- Drives the cam of a three-jaw gripper, 7.96 mm each way, at 6 bar: up to 871 N.
- Datum: the face of the plug that closes the cylinder, z toward the jaws.
- Cylinder bore 43 mm, ceiling at z 13.16.
- A rod bush, 14 mm across, hangs from the ceiling down to z 8.16. The plug has a central well, 20 mm across, with its floor at z −6.3. Bush and well floor are the two end stops.
- Rod: 7.97 mm, with an M4 thread in its end; the screw comes from the plug's side. Air must not leak past this joint.
- Switches in three slots round the cylinder sense the piston magnetically; the piston may turn freely.
- Two million cycles, greased; light, since it rides on a robot.
- 400 a year.

Only 13.2 mm lies between plug and ceiling, and 8 mm of that is stroke. A plain disc thick enough for seal and rod joint does not fit. So the piston is dished: a 15 mm recess, 4.7 mm deep, closes over the bush, and a 19 mm hub dips into the plug's well. The hub meets both stops, while the rim keeps 0.3 mm from either end.

It is turned from 6061 bar and hard anodised. Rim and rod seat are cut in one chucking, so they run true to each other. The 42.8 mm rim stays 0.1 mm off the wall, and its groove squeezes a 2 mm ring by 12 %, enough to seal with moderate drag.

The rod sits 3 mm deep in an 8 mm seat with a groove for a small O-ring, which keeps air out of the screw hole. A ring-shaped groove takes a 36 × 30 × 2 mm magnet, so all three switches work at any angle.

The part in OpenSCAD (millimetres):

```openscad
// Round piston. z = 0 is the underside of its hub, which lies at z -6.3 from the brief's datum when the hub rests on the well's floor.

$fn = 180;
eps = 0.01;

CLEAR_M4 = 4.5;
COUNTERSINK_M4 = 9.2;  // for ISO 10642 heads
// O-ring cord: groove width, gland depth; the 2 mm rings slide, at 12 % squeeze
GROOVE_1 = [1.35, 0.8];
GROOVE_2 = [2.65, 1.75];
LEAD = 0.4;
ROD_D = 8;
ROD_SINK = 3;
BUSH_HEAD_D = 14;
BUSH_HEAD_L = 5;
// a piston is dished round the bush's head; its hub is the stop at both ends
HUB_D = 19;
HUB_T = 6.5;
HUB_GAP = 0.5;
// its rim stays clear of the cylinder's ends and wall
END_GAP = 0.3;
PISTON_PLAY = 0.2;
HUB_SEAL = 1.4;  // under the hub's top, an O-ring keeps the air out of the screw hole
BORE3 = 43;
RIM3_T = 4.6;
// outer diameter, inner diameter, thickness; gives 5 mT in all three slots, however the piston is turned
RING_MAGNET = [36, 30, 2];
MAGNET_GAP = 0.15;

RIM_TOP = HUB_T + BUSH_HEAD_L - END_GAP;  // from the underside of a piston's hub
DISH_D = BUSH_HEAD_D + 2 * HUB_GAP;

// The modules below draw (radius, z) profiles.

module reamed(d, depth) {
    r = d / 2;
    polygon([
        [-eps, -depth], [r, -depth], [r, -0.3],
        [r + 0.3, 0], [r + 0.3, eps], [-eps, eps]
    ]);
}

// Countersunk from below
module countersunk(d, head, depth) {
    polygon([
        [-eps, -eps], [head / 2, -eps], [head / 2, 0],
        [d / 2, (head - d) / 2], [d / 2, depth], [-eps, depth]
    ]);
}

module hub() {
    polygon([
        [0, 0], [HUB_D / 2 - LEAD, 0], [HUB_D / 2, LEAD],
        [HUB_D / 2, RIM_TOP], [0, RIM_TOP]
    ]);
}

// The dish for the bush, the seat for the rod and the screw hole
module hub_cuts() {
    translate([-eps, HUB_T])
        square([DISH_D / 2 + eps, RIM_TOP - HUB_T + eps]);
    translate([0, HUB_T])
        reamed(ROD_D, ROD_SINK);
    translate([-eps, HUB_T - HUB_SEAL - GROOVE_1[0] / 2])
        square([ROD_D / 2 + GROOVE_1[1] + eps, GROOVE_1[0]]);
    countersunk(CLEAR_M4, COUNTERSINK_M4, HUB_T);
}

// A rim with an O-ring groove, for a bore of d
module grooved_disc(d, play, low, high, groove) {
    width = groove[0];
    gland = groove[1];
    r = (d - play) / 2;
    middle = (low + high) / 2;
    polygon([
        [0, low], [r - LEAD, low], [r, low + LEAD],
        [r, middle - width / 2], [d / 2 - gland, middle - width / 2],
        [d / 2 - gland, middle + width / 2], [r, middle + width / 2],
        [r, high - LEAD], [r - LEAD, high], [0, high]
    ]);
}

module magnet_groove() {
    outer = RING_MAGNET[0] / 2 + MAGNET_GAP;
    inner = RING_MAGNET[1] / 2 - MAGNET_GAP;
    translate([inner, RIM_TOP - RING_MAGNET[2]])
        square([outer - inner, RING_MAGNET[2] + eps]);
}

module piston() {
    rotate_extrude()
        difference() {
            union() {
                grooved_disc(BORE3, PISTON_PLAY, RIM_TOP - RIM3_T, RIM_TOP, GROOVE_2);
                hub();
            }
            hub_cuts();
            magnet_groove();
        }
}

piston();
```
